- Ties a tracked mower's two rear legs together and carries its electrics box.
- Datum: centreline y = 0, legs' rear faces x = 0, ground z = 0; mm.
- Legs: flat faces at x = 0, covering 542 to 600 either side of centre at z = 350, and 566 to 623 at z = 300.
- Box: floor at z = 350; vertical M8 bolts at x = 25, y = ±215 and ±540. It weighs 70 kg; allow 3 g.
- Behind, at x = 50, butt two 6 mm bearers (y = ±150, z 305 to 350) and two 6 mm braces (z 306 to 312, outward from y = ±470). Each brace brings up to 2,550 N from a track drive.
- Room: tracks start at y = ±630; the mower deck rises to z = 273.
- Outdoors, wet, salt. 300 a year.

The box floor and the plates behind fix a top face and a rear face, so a square tube 50 mm deep suits. I take 50 x 50 x 3 in S235, sawn square. Its underside at z = 300 stays 27 mm above the raised deck.

Length is 1,200 mm. Each end then overlaps its leg by 58 mm at the top and 34 mm at the bottom, enough to weld, and stops 30 mm short of the track. The braces land beside the legs, so their pull hardly bends the tube.

The box does. At 3 g it weighs 2,060 N over a 1,084 mm span. At the inner bolt holes that makes 235 N m on 6.0 cm³, or 39 N/mm².

An M8 bolt tightened across a hollow section would crush it. The four holes are therefore 14.25 mm, right through, to take a welded spacer tube round each bolt.

The part in FreeCAD (millimetres):

```python
"""Cross tube, drawn along x about its own middle. In the brief's terms that middle is x = 25, y = 0, z = 325, and the length runs along y."""

import FreeCAD as App
import Part
from FreeCAD import Vector

TUBE, TUBE_WALL, TUBE_R = 50, 3, 5
CROSS_HALF = 600
SPACERS = {8: (14, 2.5), 12: (20, 3)}  # by bolt: the tube welded across a hollow section, which keeps it from being crushed
SPACER_HOLE = {bolt: d + 0.25 for bolt, (d, _) in SPACERS.items()}
BOX_BOLT_Y = (-540, -215, 215, 540)


def rounded_bar(w, h, r, start, end):
    """Solid bar along X with its long edges rounded."""
    bar = Part.makeBox(end - start, w, h, Vector(start, -w / 2, -h / 2))
    long_edges = [e for e in bar.Edges if abs(e.BoundBox.XLength - (end - start)) < 0.01]
    return bar.makeFillet(r, long_edges)


def box_tube(w, h, wall, r, start, end):
    """Hollow section along X."""
    outer = rounded_bar(w, h, r, start, end)
    inner = rounded_bar(w - 2 * wall, h - 2 * wall, r - wall, start, end)
    return outer.cut(inner)


def make_cross_tube():
    tube = box_tube(TUBE, TUBE, TUBE_WALL, TUBE_R, -CROSS_HALF, CROSS_HALF)
    for x in BOX_BOLT_Y:
        tube = tube.cut(Part.makeCylinder(SPACER_HOLE[8] / 2, TUBE, Vector(x, 0, -TUBE / 2)))
    return tube


result = make_cross_tube()
Part.show(result)
```
